Side plate of a tilting head that throws balls between two wheels. The opposite plate, 85 mm away, carries both motors; this one closes the head and takes the tilt drive. 3,000 a year, outdoors.

Positions (y,z) in mm from the tilt axis, y backward:

- Pivot pin, 10 mm, at (0,0); an M5 screw clamps its 14 mm shoulder flat to the plate
- M4 spacers at (68,-138), (76,-84), (-20,104), (20,109)
- Wheel guards, 2.9 screws at (-34,-106), (-34,-88), (-34,24), (-34,42)
- Ball guide, 3.5 screws at (89.3,-71.4), (151.9,-24.6)
- Gear sector, 2.9 screws at (-1.3,-38), (14.5,-35.1), (27.8,-25.9)

Each throw puts 4 N m through the sector and about 70 N on the pivot. Keep within 170 mm of the axis, as the deck lies 174 mm below it, and keep it light, as the head is re-aimed between balls.

Everything that meets this plate meets it flat, so a laser-cut sheet does the job without a tool. I use 3 mm 5052 aluminium, tumbled and anodised black for outdoor use. The sector's three screws sit 38 mm from the axis, so 4 N m is 35 N on each, or about 4 MPa of bearing pressure in 3 mm of sheet.

The outline joins the fixing points by the shortest sensible way: a column from the lower spacers to the upper ones, and an arm reaching back to the ball guide. Two large windows take out metal that no load path needs. The pivot hole is 10.2 mm. The screw holes have 0.4 to 0.5 mm of clearance, so a moulded guide or guard never fights the spacers for position. All corners are rounded.

The model, in CadQuery:

```python
"""Right cheek, drawn flat: the brief's y and z are x and y here, and the inner face lies at z = 0."""

import math
import cadquery as cq

BALL = 74
CLEAR = {2.2: 2.6, 2.9: 3.3, 3: 3.4, 3.5: 3.9, 4: 4.5, 4.2: 4.6}
NIP = (10, -32)
WHEEL_D = 100
WHEEL_GAP = 68
WHEELS = [(NIP[0], NIP[1] + way * (WHEEL_D + WHEEL_GAP) / 2) for way in (-1, 1)]  # lower, upper
CHEEK_T = {1: 3, -1: 4}
GUARD = [(-33.5, 44), (44, 44), (25, 60), (-23, 60)]  # side view: toward the nip, ahead of the wheel's axis
GUARD_SCREWS = (10, 28)
SCOOP_AT = (NIP[0] + 15, NIP[1] + 112)
SCOOP_R = 120 + BALL / 2
SCOOP_SCREWS = (23, 50.5)
SCOOP_BOSS_R = SCOOP_R + 7.5
SPACERS = [(NIP[0] + 58, WHEELS[0][1] - 22), (NIP[0] - 30, WHEELS[1][1] + 52), (NIP[0] + 66, WHEELS[0][1] + 32), (NIP[0] + 10, WHEELS[1][1] + 57)]  # all clear of the ball's fall and rebound
CHEEK = [(-10, -142, 16), (77, -148, 9), (96, -81, 10), (165, -28, 6), (156, -13, 6), (68, -60, 8), (56, -10, 20), (56, 40, 30), (26, 117, 8), (-30, 110, 6), (-22, 70, 20),
         (-41, 48, 6), (-41, 18, 6), (-12, -16, 10), (-12, -58, 10), (-41, -82, 6), (-41, -112, 6)]
CHEEK_WINDOWS = [[(-22, -108, 6), (-2, -130, 8), (54, -134, 8), (62, -98, 8), (52, -68, 8), (0, -68, 8), (-22, -88, 6)], [(-22, 20, 6), (44, 20, 8), (44, 38, 18), (20, 100, 8), (-12, 96, 6), (-8, 66, 8), (-22, 44, 6)]]  # right cheek
BEARING = (10, 26, 8)  # 6000
SECTOR_SCREWS = [(r * math.cos(math.radians(a)), r * math.sin(math.radians(a))) for r, a in ((38, -92), (38, -67.5), (38, -43))]


def polar(r, degrees, about=(0, 0)):
    return about[0] + r * math.cos(math.radians(degrees)), about[1] + r * math.sin(math.radians(degrees))


def outline(corners):
    """Lines and arcs through corners (x, y, radius)."""
    points = [cq.Vector(x, y) for x, y, _ in corners]
    path = cq.Workplane("XY")
    for k, (_, _, r) in enumerate(corners):
        apex = points[k]
        come = (apex - points[k - 1]).normalized()
        go = (points[(k + 1) % len(points)] - apex).normalized()
        bend = come.getAngle(go)
        reach = r * math.tan(bend / 2)
        start, end = apex - come * reach, apex + go * reach
        middle = apex + (go - come).normalized() * (r / math.cos(bend / 2) - r)
        path = path.lineTo(start.x, start.y) if k else path.moveTo(start.x, start.y)
        path = path.threePointArc((middle.x, middle.y), (end.x, end.y))
    return path.close()


SCOOP_HOLES = [polar(SCOOP_BOSS_R, angle - 90, SCOOP_AT) for angle in SCOOP_SCREWS]
GUARD_HOLES = [(y - GUARD[0][1], z + way * u) for (y, z), way in zip(WHEELS, (1, -1)) for u in GUARD_SCREWS]
CHEEK_HOLES = [([(0, 0)], BEARING[0] + 0.2), (GUARD_HOLES, CLEAR[2.9]), (SCOOP_HOLES, CLEAR[3.5]), (SPACERS, CLEAR[4])]
side = 1
holes = [(SECTOR_SCREWS, CLEAR[2.9])]
windows = CHEEK_WINDOWS

cheek = outline(CHEEK).extrude(CHEEK_T[side])
for window in windows:
    cheek = cheek.cut(outline(window).extrude(CHEEK_T[side]))
for places, d in CHEEK_HOLES + holes:
    cheek = cheek.cut(cq.Workplane("XY").pushPoints(places).circle(d / 2).extrude(CHEEK_T[side]))

result = cheek
```
